- Behind a robot's base, this box joins the cabinet's plugs to the wiring inside.
- Datum: centre of the box's face on the base; u across, v up, and depth rearward (mm).
- The base has a flat iron wall, 17 thick, with an opening from u -95 to 95 and v -59 to 5. A loaded wiring tray slides through it, from u -90 to 74 and v -53 to 0.
- A 4 mm connector plate, 267 × 142, closes the rear. It has M4 holes at u ±38 and ±115, v ±65.5.
- Connectors and a small board reach about 15 inside the plate, and stiff power wires must turn behind them.
- An optional lamp's plate sits on top, with four M5 screws at depths 31 and 75, u 65 and 115.
- A 6 mm² earth lead must reach the bare metal of the base here.
- Splashed with coolant; cables get pulled and stepped on.
- 1,500 a year.

The box needs thick edges for threads and gaskets, and a deep hollow. Sand-cast A356 gives both, and only its two faces and one small spot need milling.

It is 270 × 145 mm and 83.5 mm deep. An 8 mm floor leaves 75.5 mm inside for the connectors' rears and the bends of the power wires. The side walls are 13 mm thick at the floor and about 9 mm at the rim after draft, which holds the plate's M4 threads and still leaves a land for its gasket.

Four M6 screws through the floor hold it to the base, with a gasket between. The floor's window, 190 × 60 mm, lets the tray pass. A spot face 16 mm across gives the earth lug bare metal, and its M5 screw runs on into the base. Round this screw a steel washer, 18 mm across and 1.6 mm thick, takes the gasket's place between bare faces, so that the screw clamps only metal and can't work loose as the rubber settles.

The lamp's pad stands above the top wall, so its threads end in solid metal and the box stays shut without a lamp.

The part in build123d (millimetres):

```python
"""Connection box."""

import math
from dataclasses import dataclass, replace
from build123d import *

X, Y, Z = Vector(1, 0, 0), Vector(0, 1, 0), Vector(0, 0, 1)
PITCH = {3: 0.5, 4: 0.7, 5: 0.8, 6: 1, 8: 1.25, 10: 1.5, 12: 1.75, 16: 2, 20: 2.5}  # ISO 261
TAP_DRILL = {3: 2.5, 4: 3.3, 5: 4.2, 6: 5, 8: 6.8, 10: 8.5, 12: 10.2, 16: 14, 20: 17.5}
CLEARANCE = {3: 3.4, 4: 4.5, 5: 5.5, 6: 6.6, 8: 9, 10: 11, 12: 13.5, 16: 17.5}  # ISO 273


@dataclass(frozen=True)
class Holes:
    """Like holes with their mouths at points, looking toward out. kind: drill, tap or ream."""

    points: list
    out: Vector
    d: float
    depth: float
    kind: str = "drill"
    through: bool = False
    fine: float = 0

    @property
    def pitch(self):
        return self.fine or PITCH[self.d]

    @property
    def pilot(self):
        if self.kind == "tap":
            return self.d - self.fine if self.fine else TAP_DRILL[self.d]
        return self.d - 0.2 if self.kind == "ream" else self.d

    @property
    def pilot_depth(self):
        if self.through or self.kind == "drill":
            return self.depth
        return self.depth + (2 * self.pitch if self.kind == "tap" else 1)

    def seen_from(self, place):
        """The same holes in the coordinates of a piece that stands at place."""
        local = Plane(place).to_local_coords
        return replace(self, points=[local(Vector(p)) for p in self.points], out=local(place.position + self.out))


@dataclass(frozen=True)
class Bolts:
    """A screwed joint: points lie on the joint face, the heads grip further toward out."""

    points: list
    out: Vector
    size: int
    grip: float
    length: int
    standard: str = "ISO4762"

    @property
    def heads(self):
        return [Vector(p) + self.out * self.grip for p in self.points]

    @property
    def clear(self):
        return Holes(self.heads, self.out, CLEARANCE[self.size], self.grip, through=True)

    def tapped(self, through=0):
        depth = through or math.ceil(self.length - self.grip + 1.5 * PITCH[self.size])
        return Holes(self.points, self.out, self.size, depth, "tap", bool(through))


def facing(at, way):
    """A plane at a point, its normal along way and its x as near to X as can be (to Y, if it looks along X)."""
    across = Y if abs(way.X) > 0.9 else X
    return Plane(origin=at, x_dir=across - way * across.dot(way), z_dir=way)


DRAFT = 1.5
GASKET = 1.6
BASE_REAR_X = 265
BOX_W, BOX_H, BOX_L, BOX_FLOOR, PANEL_T = 270, 145, 83.5, 8, 4
AT_BOX = facing((BASE_REAR_X + GASKET, 0, 103), X).location
BOX_BOLTS = Bolts([(BASE_REAR_X, y, z) for y in (-110, 110) for z in (56, 150)], X, 6, BOX_FLOOR + GASKET, 20)
BOX_DRAFT, BOX_RIBS, BOX_PAD = 1.1, (50, 66), (55, 125, 83)  # over its middle: the ribs on its sides; the pad on its top, in u (y on the base), and its height
AT_BOX_LID = Pos(AT_BOX.position + Vector(-2, 0, BOX_PAD[2])) * Rot(0, BOX_DRAFT, 0)
BOX_LID_BOLTS = Bolts([(x, y, 0) for x in (33, 77) for y in (BOX_PAD[0] + 10, BOX_PAD[1] - 10)], Z, 5, 6, 12)
BOX_LID_TAPS = BOX_LID_BOLTS.tapped().seen_from(AT_BOX_LID.inverse() * AT_BOX)
EARTH_SEAT = (16, 2)
EARTH_BOLT = Bolts([(BASE_REAR_X, 70, 135)], X, 5, BOX_FLOOR + GASKET - EARTH_SEAT[1], 20)
PANEL_BOLTS = Bolts([(u, v, -GASKET) for u in (-115, -38, 38, 115) for v in (-65.5, 65.5)], Z, 4, PANEL_T + GASKET, 12)


def belt(circles, inset=0):
    """The outline round circles (u, v, radius), counter-clockwise; a negative radius is a hollow."""
    rounds = [(Vector(u, v), r - inset) for u, v, r in circles]
    if len(rounds) == 1:
        return Wire.make_circle(rounds[0][1], Plane(rounds[0][0]))
    normals = []
    for (a, ra), (b, rb) in zip(rounds, rounds[1:] + rounds):
        along, lean = (b - a).normalized(), (ra - rb) / (b - a).length
        normals.append(along * lean + along.cross(Z) * math.sqrt(1 - lean * lean))
    edges = []
    for k, ((a, ra), (b, rb)) in enumerate(zip(rounds, rounds[1:] + rounds)):
        before, after = normals[k - 1], normals[k]
        turn = math.degrees(math.atan2(before.cross(after).Z, before.dot(after))) % math.copysign(360, ra)
        edges.append(Edge.make_three_point_arc(a + before * ra, a + before.rotate(Axis.Z, turn / 2) * ra, a + after * ra))
        edges.append(Edge.make_line(a + after * ra, b + after * rb))
    return Wire(edges)


def rounded(corners):
    """The circles that round a polygon's corners (u, v, radius)."""
    if sum(a[0] * b[1] - b[0] * a[1] for a, b in zip(corners, corners[1:] + corners)) < 0:
        corners = corners[::-1]
    points, circles = [Vector(u, v) for u, v, _ in corners], []
    for before, here, after, (_, _, r) in zip(points[-1:] + points, points, points[1:] + points, corners):
        a, b = (before - here).normalized(), (after - here).normalized()
        centre = here + (a + b) * (r / abs(a.cross(b).Z))
        circles.append((centre.X, centre.Y, math.copysign(r, b.cross(a).Z)))
    return circles


def oblong(u0, u1, v0, v1, r):
    return rounded([(u0, v0, r), (u1, v0, r), (u1, v1, r), (u0, v1, r)])


def centred(size, r, u=0, v=0):
    return oblong(u - size[0] / 2, u + size[0] / 2, v - size[1] / 2, v + size[1] / 2, r)


def polygon(points, plane=Plane.XY):
    return plane * Face(Wire.make_polygon(points))


def lump(circles, plane, low, high, parting=0, edges=(0, 0), draft=DRAFT):
    """A drafted prism from low to high over plane, widest toward the parting, its two rims rounded. A negative draft makes a hole."""
    widest = min(max(parting, low), high)
    wires = [plane.offset(h) * belt(circles, abs(h - widest) * math.tan(math.radians(draft))) for h in sorted({low, widest, high})]
    solid = Solid.make_loft(wires, ruled=True)
    for r, end in zip(edges, (0, -1)):
        if r:
            solid = solid.fillet(r, solid.faces().sort_by(Axis(plane.origin, plane.z_dir))[end].edges())
    return solid


def spun(profile, at=(0, 0, 0), way=Z):
    """A solid of revolution about way through at, from (radius, height) or (radius, height, fillet)."""
    face = polygon([p[:2] for p in profile])
    for r, h, *blend in profile:
        if blend:
            face = face.fillet_2d(blend[0], [face.vertices().sort_by_distance((r, h, 0))[0]])
    return facing(at, way) * Solid.revolve(Plane.XZ * face, 360, Axis.Z)


def rod(at, way, d, length):
    return Solid.make_cylinder(d / 2, length, facing(at, way))


def block(x0, x1, y0, y1, z0, z1):
    return Solid.make_box(abs(x1 - x0), abs(y1 - y0), abs(z1 - z0), Plane((min(x0, x1), min(y0, y1), min(z0, z1))))


def cut(*solids):
    add(list(solids), mode=Mode.SUBTRACT)


def drill(*sets):
    tools = []
    for holes in sets:
        r, pilot, deep = holes.d / 2, holes.pilot / 2, holes.pilot_depth
        floor = [(0, -deep - 1), (r, -deep - 1)] if holes.through else [(0, -deep - 0.6 * pilot), (pilot, -deep)]
        step = [(pilot, -holes.depth), (r, -holes.depth)] if deep > holes.depth else []
        tool = spun([*floor, *step, (r, 1), (0, 1)])
        tools += [facing(p, holes.out) * tool for p in holes.points]
    cut(*tools)


BOX_OUTLINE, BOX_WINDOW = oblong(-BOX_W / 2, BOX_W / 2, -BOX_H / 2, BOX_H / 2, 8), oblong(-95, 95, -55, 5, 10)
PANEL_TAPS = PANEL_BOLTS.tapped().seen_from(Pos(0, 0, -BOX_L - GASKET))


def box_casting():
    with BuildPart() as part:
        add(lump(BOX_OUTLINE, Plane.XY, -2, BOX_L + 2, -2, draft=BOX_DRAFT))
        add([lump(centred((BOX_W + 5, 6), 2.9, v=v), Plane.XY, -2, BOX_L - 4, -2, draft=BOX_DRAFT) for v in BOX_RIBS])
        add(lump(oblong(*BOX_PAD[:2], BOX_H / 2 - 10, BOX_PAD[2], 4), Plane.XY, -2, BOX_L + 2, -2, draft=BOX_DRAFT))
        cut(lump(oblong(13 - BOX_W / 2, BOX_W / 2 - 13, 13 - BOX_H / 2, BOX_H / 2 - 13, 6), Plane.XY, BOX_FLOOR, BOX_L + 3, edges=(3, 0), draft=-DRAFT))
        cut(lump(BOX_WINDOW, Plane.XY, -3, BOX_FLOOR + 1, -3, draft=-3))
    return part.part


with BuildPart() as part:
    add(box_casting())
    add(block(-BOX_W, BOX_W, -BOX_H, BOX_H, 0, BOX_L), mode=Mode.INTERSECT)
    cut(rod(EARTH_BOLT.clear.seen_from(AT_BOX).points[0], Z, EARTH_SEAT[0], 2))
    drill(*[holes.seen_from(AT_BOX) for holes in (BOX_BOLTS.clear, EARTH_BOLT.clear)], PANEL_TAPS, BOX_LID_TAPS)

result = part.part
```
